Design the member that joins the two upper frame rails at the back of a tipping utility vehicle. Ten a year.

Measured from the vehicle's centreline:
- The rails are 60 mm high, with inner faces at 355 mm either side.
- Two 40 mm square stays come up from the lower frame and meet its underside at 160 mm either side.
- On top, at 100 mm either side, sit threaded pads for a guard plate. Their M10 bolts reach 5 mm below the pads.

The rear springs push each rail up with 8.2 kN in a loaded 3 g pothole. A stalled tipping ram may, rarely, raise that to 16 kN. Stones and water come straight off the wheels.

Rails outside and stays inside bend this member evenly all the way between the stays: 8.2 kN x 195 mm, from the rail's face to the stay's centre, is 1,600 N m.

I use box tube 50 wide, 60 high and 3 mm thick, as high as the rails so that the ends can be welded all round. It is sawn to 710 mm. Two 13 mm holes, 200 mm apart, run down through both walls and clear the tips of the guard bolts.

Those holes make the weakest section, with about 8.0 cm³ left. The pothole gives 200 MPa there and the stalled ram about 390. S235 would yield in the second case, so the tube is S355, but as drawn that yields too, by about 35 MPa. Before it is made, the wall must go from 3 to 4 mm: that leaves 9.7 cm³ at the holes and brings the stalled ram down to about 320 MPa. Even then the margin is thin, and I would measure the strain on the first vehicle.

CAD program (FreeCAD, mm):

```python
"""Rear member."""

import FreeCAD as App
import Part
from FreeCAD import Vector

UPPER_BOX = (50, 60, 3)
UPPER_X = 380
UPPER_INSIDE = UPPER_X - UPPER_BOX[0] / 2
GUARD_PLATE_PITCH = 200
CLEAR = {3: 3.4, 4: 4.5, 5: 5.5, 6: 6.6, 8: 9, 10: 11, 12: 13}


def spread(pitch, middle=0):
    return (middle - pitch / 2, middle + pitch / 2)


def drill(shape, places, d, length=30):
    """Holes through whatever lies within half the length of each place."""
    for place in places:
        shape = shape.cut(Part.makeCylinder(d / 2, length, place - Vector(0, 0, length / 2)))
    return shape


def rounded_bar(w, h, radius, length):
    """Bar along X, centred on the origin, with its long edges rounded."""
    bar = Part.makeBox(length, w, h, Vector(-length / 2, -w / 2, -h / 2))
    long_edges = [e for e in bar.Edges if e.BoundBox.XLength > length / 2]
    return bar.makeFillet(radius, long_edges)


section = UPPER_BOX
length = 2 * UPPER_INSIDE
holes = [(Vector(x, 0, 0), CLEAR[12]) for x in spread(GUARD_PLATE_PITCH)]

w, h, wall = section
piece = rounded_bar(w, h, 2 * wall, length)
piece = piece.cut(rounded_bar(w - 2 * wall, h - 2 * wall, wall, length))
for place, d in holes:
    piece = drill(piece, [place], d, 2 * w)

result = piece
Part.show(result)
```
